Users of a mini quadcopter take its battery out through the belly at every charge, without tools. This part closes that opening and carries the cell. Measure from the belly's underside and the rotors' centre. The opening runs from 21.2 mm ahead to the tail, and its rim is 3.2 mm up, where the hull is 30.7 mm wide outside and 28.3 mm inside. In front, the nose's floor is 1.2 mm thick, with free room above it 11 mm wide. In the tail, a ledge has its crest 34.3 mm aft and 10.6 mm up; its top falls 18° rearward, and a slot 9.9 mm wide leaves room ahead of it from 32.4 mm aft. Under the ledge the slot runs out through the tail's wall, from the rim to 8.8 mm up. The bay's roof is 10 mm up and holds a soft pad; the cell is 25 x 38 x 7.5 mm and may swell to 8.1 mm. A hard landing presses the cell down with about 4 N. 300,000 a year.

The height decides the floor: 1.2 mm of ABS leaves 8.8 mm for a swollen cell and its squashed pad. A tongue 9 mm wide reaches 1.6 mm over the nose's floor, so the door swings in and only its tail needs a catch.

There, a spring arm 9 mm wide and 0.95 mm thick carries two hooks that reach 0.5 mm over the ledge. They follow its 18° slope, so a load on the door draws them further in. A button between them pushes the arm forward. It presses 6.5 mm above the floor, the hooks sit 9.4 mm above it, and the arm's root is 1.04 mm thick. The strain there is about 3 x 1.04 x 0.5 / (6.5 x (3 x 9.4 - 6.5)) = 1.1%. ABS yields at about 2%, but a catch worked at every charge should stay within about 60% of that, 1.2%. Hooks that reached 0.6 mm over the ledge would strain the arm too far: 1.1 x 0.6 / 0.5 = 1.3%. At 0.5 mm their slope still draws them in under load.

The door is injection moulded. A window behind the arm lets the mould reach the undersides of hooks and button in a straight pull, which saves a slide. Four tabs centre the door between the flanks, and six 16 x 1.6 mm slots air the cell. Above the rim each tab has 0.1 mm of play to the hull. Carried on down, that play would part the tab from the door's own side wall for the last 0.5 mm below the rim. Mould steel that thin would soon break, so up to the rim the tabs run out into the wall.

CAD program (FreeCAD, mm):

```python
"""Battery door. z = 0 lies 10 mm below the belly's underside, y = 0 at the rotors' centre; the nose points to -y."""

import math
import FreeCAD as App
import Part
from FreeCAD import Vector

WALL, RIB = 1, 1.2
DRAFT = 1  # degrees
SLOPE = math.tan(math.radians(DRAFT))
SEAM = 21  # shell, canopy, forks and arm halves all part at this height
GAP = 0.1  # between mouldings that only meet
LEAD_IN = 0.3
BEAM_HALF = 2.1
FORK_HALF = BEAM_HALF + GAP
HALF_WIDTH = 16.1
PLAN = [(11, -36.9), (HALF_WIDTH, -31), (HALF_WIDTH, 31), (11, 36.5)]
BAND, BAND_LEAN = SEAM - FORK_HALF, 0.6
BELLY, BELLY_HALF, CHINE, HULL_T = 10, 13.1, 12.2, 1.2
FACE_BACK, FACE_WALL = 3.1, 1.4  # the ribbed face lies back under the band
HULL_LEAN = (0.1, 0.05, 0.025, 0.05, 0.05)  # face, cheek, flank, quarter, tail
DOOR_FRONT = -21.2
DOOR_RIM = 13.2
CATCH_Y, CATCH_Z = 34.3, 20.6  # the crest of the ledge in the tail that holds the door
TONGUE_W, TONGUE_L, TONGUE_T = 9, 1.6, 1.1
DOOR_TABS_Y, DOOR_TAB_L, DOOR_TAB_H = (-15, 15), 4, 1
LATCH_W = 9
LATCH_T = 0.95
HOOK_W, HOOK_CATCH, HOOK_RAKE, HOOK_PLAY = 1.8, 0.5, 18, 0.25  # two hooks, raked so that a load draws them in
BUTTON_W, BUTTON_H = 4.8, 1.5  # between the hooks; about 5 N on it free the door
DOOR_VENTS, DOOR_VENT_PITCH, DOOR_VENT = 6, 4.5, (16, 1.6)
BOARD_Z = 24
FLOOR = BELLY + HULL_T


def both_sides(half):
    return [*half, *((-x, y) for x, y in reversed(half))]


def inset(half, by):
    """The right half of an outline with its edges moved inward, by one amount for each edge from nose to tail."""
    chain = [(-half[0][0], half[0][1]), *half, (-half[-1][0], half[-1][1])]
    inward = [Vector(a[1] - b[1], b[0] - a[0], 0).normalize() for a, b in zip(chain, chain[1:])]
    moved = []
    for (x, y), m, n, a, b in zip(half, inward, inward[1:], by, by[1:]):
        cross = m.x * n.y - m.y * n.x
        moved.append((x + (a * n.y - b * m.y) / cross, y + (b * m.x - a * n.x) / cross))
    return moved


def outline(points):
    """The closed polygon through the points."""
    return Part.makePolygon([*points, points[0]])


def ring(half, z):
    """The closed outline at height z."""
    return outline([Vector(x, y, z) for x, y in both_sides(half)])


def rib(x0, x1, y0, y1, z0, z1):
    """A rectangular rib or pocket, full size at z0, that narrows with the draft toward z1."""
    lean = SLOPE * abs(z1 - z0)
    rims = [outline([Vector(x0 + k, y0 + k, z), Vector(x1 - k, y0 + k, z), Vector(x1 - k, y1 - k, z), Vector(x0 + k, y1 - k, z)]) for k, z in ((0, z0), (lean, z1))]
    return Part.makeLoft(rims, True, True)


def extrude_xz(profile, y0, y1):
    """A profile in x and z, extruded from y0 to y1."""
    return Part.Face(outline([Vector(x, y0, z) for x, z in profile])).extrude(Vector(0, y1 - y0, 0))


def extrude_yz(profile, half_width):
    """A profile in y and z, extruded so far to each side."""
    return Part.Face(outline([Vector(-half_width, y, z) for y, z in profile])).extrude(Vector(2 * half_width, 0, 0))


def hull_plan(z, wall=0.0):
    """The hull's outline below the band, or its inside."""
    start = (FACE_BACK, *[BAND_LEAN] * 4)
    walls = (FACE_WALL * wall, *[HULL_T * wall] * 4)
    return inset(PLAN, [s + lean * (BAND - z) + w for s, lean, w in zip(start, HULL_LEAN, walls)])


def hull(wall=0.0):
    """The hull below the band, with its chamfered bilges; with a wall, the room inside."""
    bottom, top = BELLY + HULL_T * wall, BAND + wall
    body = Part.makeLoft([ring(hull_plan(z, wall), z) for z in (bottom, top)], True, True)
    keel, run = BELLY_HALF - 0.5 * wall, (hull_plan(CHINE)[1][0] - BELLY_HALF) / (CHINE - BELLY)
    bilges = both_sides([(keel, bottom), (keel + run * (top - BELLY), top + bottom - BELLY)])
    return body.common(extrude_xz(bilges, -60, 60))


def door_outside():
    front = DOOR_FRONT + GAP
    return hull().common(Part.makeBox(120, 60 - front, DOOR_RIM - BELLY, Vector(-60, front, BELLY)))


def latch_prism(profile, width):
    """A profile in y and z, so wide at the belly, that narrows upward with the draft."""
    return extrude_yz(profile, width).common(rib(-width / 2, width / 2, 0, 60, BELLY, BOARD_Z))


def hook_line(y):
    """The height of the ledge's raked top at y."""
    return CATCH_Z - (y - CATCH_Y) * math.tan(math.radians(HOOK_RAKE))


def latch():
    """The spring arm at the door's tail, with its button and two hooks, before the window cuts its back free."""
    back, tip, button, top = CATCH_Y - GAP, CATCH_Y + HOOK_CATCH, PLAN[-1][1] - GAP, BAND - LEAD_IN
    front, crest = back - LATCH_T, hook_line(tip) + HOOK_PLAY + 2 * GAP
    root = front - 1.5 * SLOPE * (CATCH_Z - FLOOR)
    arm = latch_prism([(root - LEAD_IN, FLOOR), (tip, FLOOR), (tip, crest), (back - GAP, crest + RIB), (front, crest + RIB), (root, FLOOR + LEAD_IN)], LATCH_W)
    arm = arm.cut(rib(HOOK_W - LATCH_W / 2, LATCH_W / 2 - HOOK_W, root - WALL, button, crest + RIB, top))
    arm = arm.fuse(latch_prism([(back - LEAD_IN, FLOOR), (button, FLOOR), (button, top - LEAD_IN), (button - LEAD_IN, top), (back - LEAD_IN, top)], BUTTON_W))
    return arm.removeSplitter()


def latch_window():
    """The gap in the door's tail, through which the mould forms the latch's back and the undersides of its button and hooks."""
    back, end, under = CATCH_Y - GAP, PLAN[-1][1] + WALL, BAND - LEAD_IN - BUTTON_H
    foot, wide = back - SLOPE * (CATCH_Z - BELLY), LATCH_W / 2 + LEAD_IN
    hook = [(foot, BELLY), (end + LEAD_IN, BELLY), (end, hook_line(end) + HOOK_PLAY), (back, hook_line(back) + HOOK_PLAY)]
    window = latch_prism(hook, 2 * wide)
    return window.cut(rib(-BUTTON_W / 2 - GAP, BUTTON_W / 2 + GAP, foot - WALL, end + WALL, BOARD_Z, under))


def vent(y):
    """A slot through the door's floor, centred on y."""
    length, width = DOOR_VENT
    r = width / 2
    c = length / 2 - r
    a, b = Vector(-c, y - r, BELLY), Vector(c, y - r, BELLY)
    d, e = Vector(c, y + r, BELLY), Vector(-c, y + r, BELLY)
    wire = Part.Wire([
        Part.LineSegment(a, b).toShape(),
        Part.Arc(b, Vector(c + r, y, BELLY), d).toShape(),
        Part.LineSegment(d, e).toShape(),
        Part.Arc(e, Vector(-c - r, y, BELLY), a).toShape(),
    ])
    return Part.Face(wire).extrude(Vector(0, 0, HULL_T))


flank = hull_plan(DOOR_RIM, WALL)[1][0] - GAP
door = door_outside().cut(hull(WALL))

# the tongue hooks over the floor of the nose
tip, root = DOOR_FRONT - TONGUE_L, DOOR_FRONT + GAP + WALL
tongue = [(tip, FLOOR + LEAD_IN), (tip + 2 * LEAD_IN, FLOOR), (root + LEAD_IN, FLOOR), (root - WALL / 2, FLOOR + TONGUE_T), (tip, FLOOR + TONGUE_T)]
door = door.fuse(extrude_yz(tongue, TONGUE_W / 2)).removeSplitter()

for y in DOOR_TABS_Y:  # tabs centre the door between the flanks; up to the rim they run out into its wall
    for way in (-1, 1):
        corners = [(flank - RIB, FLOOR), (flank - 0.5, FLOOR), (flank + WALL / 2, CHINE), (flank + WALL / 2, DOOR_RIM), (flank, DOOR_RIM), (flank, DOOR_RIM + DOOR_TAB_H - LEAD_IN), (flank - LEAD_IN, DOOR_RIM + DOOR_TAB_H), (flank - RIB, DOOR_RIM + DOOR_TAB_H)]
        tab = extrude_xz([(way * x, z) for x, z in corners], y - DOOR_TAB_L / 2, y + DOOR_TAB_L / 2)
        door = door.fuse(tab).removeSplitter()

for i in range(DOOR_VENTS):
    door = door.cut(vent((i - (DOOR_VENTS - 1) / 2) * DOOR_VENT_PITCH))

door = door.fuse(latch()).removeSplitter()
door = door.cut(latch_window())

result = door.removeSplitter()
Part.show(result)
```
